The last link of a small arm is a flat carrier: a servo turns it, and a soil probe and a camera sit on its front. Datum: the roll axis, x across, y up, in mm.

- Behind it is the servo's horn, with four M2 threads on a 12 mm circle at 45° to the axes. A hub on the horn, 4 across and 1 high, centres it.
- In front is the probe's holder, 20 across, with a flat back. It has a 4 mm pilot 1.5 long, and four M2 screws on a 14 mm circle on the axes that reach 2.5 past its back. It comes off often, and the horn's screws must not.
- The camera is 20 × 15 with its middle at y 18. It has M2 threads at (−7, 13.5) and (7, 22.5), open to the rear.
- Two thin leads are tied down at the edge x −14, y −3, with a 2.5 mm cable tie.
- The soil pushes with 12 N along the axis.
- One per arm, 150 arms a year.

Two pilots settle the thickness. The horn's hub enters the centre hole by 1 mm from behind and the probe's pilot by 1.5 from in front, so a 3 mm plate lets both share one 4.1 hole with 0.5 between them. It also gives the probe's M2 screws 2.5 mm of thread.

The horn's screws are countersunk in the front face, flush under the probe's holder. The holder can thus come off without loosening the plate. The two rings of holes stand 45° apart, which leaves 1.8 mm of metal between a countersink and the next thread.

The plate is 28 wide and runs from y −14 to 29, so that the camera lies wholly on it. Its lower corners are cut off by 6 mm. A 3 mm hole beside the edge takes the cable tie.

The outline is laser cut from aluminium 5052-H32. Most of the holes are too fine for the beam, so all are drilled in one jig, which also keeps both rings true to the centre.

The model, in CadQuery:

```python
"""Tool plate."""

import math
import cadquery as cq


def ring_of(diameter, start=45, count=4):
    turns = [math.radians(start + 360 * k / count) for k in range(count)]
    return [(diameter / 2 * math.cos(a), diameter / 2 * math.sin(a)) for a in turns]


PLATE = 3
CLEAR = {2: 2.2, 2.5: 2.7, 3: 3.4, 4: 4.5}  # clearance holes
COMPACT = dict(length=34, width=20, thick=23, end=9.5, rise=3.5, horn=16, circle=12, screw=2)  # Feetech HLS3915 class
HORN_HUB = (4, 1)
TOOL_W, TOOL_TOP, TOOL_UNDER, TOOL_CORNER = 28, 29, 14, 6
CAMERA_SCREWS = [(-7, 13.5), (7, 22.5)]
SOCKET_SCREWS = ring_of(14, 0)
TIE_HOLE = 3
SMALL_SINK_D = 4.5
PILOT_HOLE = HORN_HUB[0] + 0.1
TOOL_TIE_HOLE = (TIE_HOLE - TOOL_W / 2, -3)

plate = (
    cq.Workplane("XY")
    .center(0, (TOOL_TOP - TOOL_UNDER) / 2)
    .rect(TOOL_W, TOOL_TOP + TOOL_UNDER)
    .extrude(PLATE)
    .edges("|Z and <Y")
    .chamfer(TOOL_CORNER)
    .edges("|Z")
    .fillet(1)
    .faces(">Z")
    .workplane(origin=(0, 0, PLATE))
)
for spots, d in (([(0, 0)], PILOT_HOLE), (CAMERA_SCREWS, CLEAR[2]), (SOCKET_SCREWS, 2), ([TOOL_TIE_HOLE], TIE_HOLE)):  # M2 for the probe holder
    plate = plate.pushPoints(spots).hole(d)
plate = plate.pushPoints(ring_of(COMPACT["circle"])).cskHole(CLEAR[2], SMALL_SINK_D, 90)

result = plate
```
